Two of these side brackets hold a small camera at the nose of a quadcopter, one on each side, so 6,000 are needed a year.

Each stands upright between two plates whose facing surfaces are 25 mm apart. A slot 7.1 mm long and 2.35 mm wide, with relieved corners, goes through each plate, one above the other. The lower plate is 2.5 mm thick and the upper one 2 mm; nothing may stand above the upper plate, where a battery lies.

The camera's M2 side screw passes through the bracket 3.5 mm ahead of the slots' centre and 12.5 mm above the lower plate. The owner sets the tilt by hand, and friction under that screw holds it. Screws close by hold the plates to their posts. Expect knocks and vibration, and bare wiring nearby. The builder should not have to sort left from right.

A flat bracket is enough here. On a frame that is to fly it is carbon laminate; phenolic, which insulates, stands in for that. I rout it from 2 mm phenolic cloth laminate, which enters the 2.35 mm slot with play for thick sheet, then tumble it to take off sharp edges.

A 7 mm tab at each end goes 2 mm into its plate, so the top one ends flush. Chamfers of 0.4 mm help the tabs in. Between them the body is 13 mm wide, with shoulders that bear on both plates. The shoulders are 25.1 mm apart, 0.1 mm more than the gap, so the nearby screws clamp the bracket and it cannot rattle. A router leaves round inside corners, so 1.6 mm reliefs at the tab roots let the shoulders seat.

The screw needs one 2.2 mm hole, 3.5 mm ahead of centre at half height. I add a second 3.5 mm behind. The part is then the same from end to end and edge to edge, and fits either side any way round.

The part in CadQuery (millimetres):

```python
"""Camera cheek. Lies flat: x runs fore and aft from the slots' centre, y is its height from halfway between the plates, and the camera's tilt axis runs along z."""

import cadquery as cq

M2_HOLE = 2.2
POST_L = 25  # the gap between the plates
TOP_T = 2
CHEEK_T = TOP_T
CHEEK_W = 13
CHEEK_NIP = 0.1  # its shoulders stand this much taller than the posts, so that the nose screws clamp it between the plates
CHEEK_H = POST_L + CHEEK_NIP
CHEEK_R = 0.3
PIVOT_PITCH = 7  # a hole near each edge, at half height; the camera hangs in the front one
TAB_W = 7
TAB_END = POST_L / 2 + TOP_T  # from the cheek's middle; flush with the upper plate's top
TAB_LEAD = 0.4
RELIEF_D = 1.6  # at a tab's root and in a mortise's corners


# a quarter of the outline, mirrored into the whole
cheek = (
    cq.Workplane("XY")
    .lineTo(0, TAB_END)
    .lineTo(TAB_W / 2 - TAB_LEAD, TAB_END)
    .lineTo(TAB_W / 2, TAB_END - TAB_LEAD)
    .lineTo(TAB_W / 2, CHEEK_H / 2)
    .threePointArc(
        ((TAB_W + RELIEF_D) / 2, (CHEEK_H - RELIEF_D) / 2),
        (TAB_W / 2 + RELIEF_D, CHEEK_H / 2),
    )
    .lineTo(CHEEK_W / 2 - CHEEK_R, CHEEK_H / 2)
    .tangentArcPoint((CHEEK_W / 2, CHEEK_H / 2 - CHEEK_R), relative=False)
    .lineTo(CHEEK_W / 2, 0)
    .close()
    .extrude(CHEEK_T)
    .mirror("XZ", union=True)
    .mirror("YZ", union=True)
)

side_view = (
    cq.Workplane("XY")
    .box(2 * CHEEK_W, 2 * TAB_END, CHEEK_T, centered=(True, True, False))
    .edges("|X")
    .chamfer(TAB_LEAD)
)

result = (
    cheek.intersect(side_view)
    .faces(">Z")
    .workplane(origin=(0, 0, 0))
    .pushPoints([(-PIVOT_PITCH / 2, 0), (PIVOT_PITCH / 2, 0)])
    .hole(M2_HOLE)
)
```
